This part spreads wash liquid to eight fine tubes and gathers waste from eight others, over one column of a 96-well plate. It hangs under a 19 mm wide arm.

Datum: the arm's underside is z = 0, its middle plane x = 0, the middle of the tube row y = 0. The tubes stand at 9 mm pitch along y. The suction tubes are 1.3 outside and 0.9 inside, at x = 1.4, with tips at z = -46. The dispense tubes are 0.9 outside and 0.6 inside, at x = -1.4, with tips at z = -34. Two M4 hand screws come down through the arm at y = -24 and 28, reaching 5 mm below it. Two 3 mm dowels stand out 4 mm at y = -38 and 18. Both hoses arrive from the left on M5 barbs with 4 mm of thread.

Liquid is salty buffer at 35 kPa; suction is 56 kPa. It has to be cleanable right through. There's 70 mm of room each way along y. 400 a year.

Salt rules out bare aluminium, and PVC machines cleanly and takes epoxy, which holds the tubes. The block is milled from plate, 19 x 98 x 28 mm.

Two 5 mm galleries run its whole length, drilled from both ends. Each has 19.6 mm² of section. Eight dispense bores total 2.3 mm² and eight suction bores 5.1 mm², so the pressure drop lies mostly in the tubes and the wells get even shares.

The suction gallery lies above the dispense gallery, which is set 4.2 mm to the left. The suction tubes pass it with 1 mm of wall between.

All four gallery ends are tapped M6 for plugs with a sealing face, so a brush goes straight through. The threads stop 1.3 mm short of the last tube's hole.

The top has seats for two threaded inserts and 3.1 mm holes for the dowels. As the dowels are off centre, the block goes on only one way.

The model, in CadQuery:

```python
"""Manifold. About the middle of its underside: suction in the upper gallery, wash liquid in the lower."""

import cadquery as cq

DOWEL_FREE = 3.1
DOWEL_SET = 4
LEAD_IN = 0.5
WELL_PITCH = 9
ROWS = 8
ARM_W = 19
MANIFOLD = (ARM_W, 98, 28)
THUMBSCREW_Y = (-24, 28)
THUMBSCREW_HOLE = (5, 7)
MANIFOLD_DOWEL_Y = (-38, 18)  # off centre, so that the manifold goes on one way only
GALLERY_D, SUCTION_GALLERY, DISPENSE_GALLERY = 5, (1.4, 15), (-2.8, 5.5)  # x, z in the manifold
SUCTION_PORT_Y = 6
DISPENSE_PORT_Y = 3
PORT_THREAD = 7
NEEDLE_X, SUCTION_HOLE, DISPENSE_HOLE = 1.4, 1.35, 0.95  # the needles are set in epoxy on a height gauge
NEEDLE_Y = [(k - (ROWS - 1) / 2) * WELL_PITCH for k in range(ROWS)]
PLUG_TAP = 15.5
PLUG_SEAL = (8.4, 0.8)


def turned(profile):
    """A body of revolution about z from (radius, z)."""
    return cq.Workplane("XZ").polyline(profile).close().revolve(360, (0, 0, 0), (0, 1, 0))


def led_in(d, depth, lead_in):
    """The room of a plain hole below z = 0, with its lead-in."""
    return turned([(0, 0), (d / 2 + lead_in, 0), (d / 2, -lead_in), (d / 2, -depth), (0, -depth)])


GALLERIES = [(*SUCTION_GALLERY, SUCTION_PORT_Y), (*DISPENSE_GALLERY, DISPENSE_PORT_Y)]

width, length, height = MANIFOLD
manifold = cq.Workplane("XY").box(*MANIFOLD, centered=(True, True, False))

for x, z, port_y in GALLERIES:
    manifold = manifold.cut(cq.Workplane("XZ", origin=(x, 0, z)).circle(GALLERY_D / 2).extrude(length / 2, both=True))
    for d, depth in ((6, PLUG_TAP), PLUG_SEAL):
        front = cq.Workplane("XZ", origin=(x, -length / 2, z)).circle(d / 2).extrude(-depth)
        back = cq.Workplane("XZ", origin=(x, length / 2, z)).circle(d / 2).extrude(depth)
        manifold = manifold.cut(front).cut(back)
    port = cq.Workplane("YZ", origin=(-width / 2, port_y, z))
    manifold = manifold.cut(port.circle(4.2 / 2).extrude(width / 2 + x))
    manifold = manifold.cut(port.circle(5 / 2).extrude(PORT_THREAD))

for x, hole, gallery in ((NEEDLE_X, SUCTION_HOLE, SUCTION_GALLERY), (-NEEDLE_X, DISPENSE_HOLE, DISPENSE_GALLERY)):
    needles = cq.Workplane("XY").pushPoints([(x, y) for y in NEEDLE_Y]).circle(hole / 2).extrude(gallery[1])
    manifold = manifold.cut(needles)

thumbscrews = (
    cq.Workplane("XY", origin=(0, 0, height))
    .pushPoints([(0, y) for y in THUMBSCREW_Y])
    .circle(THUMBSCREW_HOLE[0] / 2)
    .extrude(-THUMBSCREW_HOLE[1])
)
manifold = manifold.cut(thumbscrews)

for y in MANIFOLD_DOWEL_Y:
    manifold = manifold.cut(led_in(DOWEL_FREE, DOWEL_SET + 1, LEAD_IN).translate((0, y, height)))

result = manifold
```
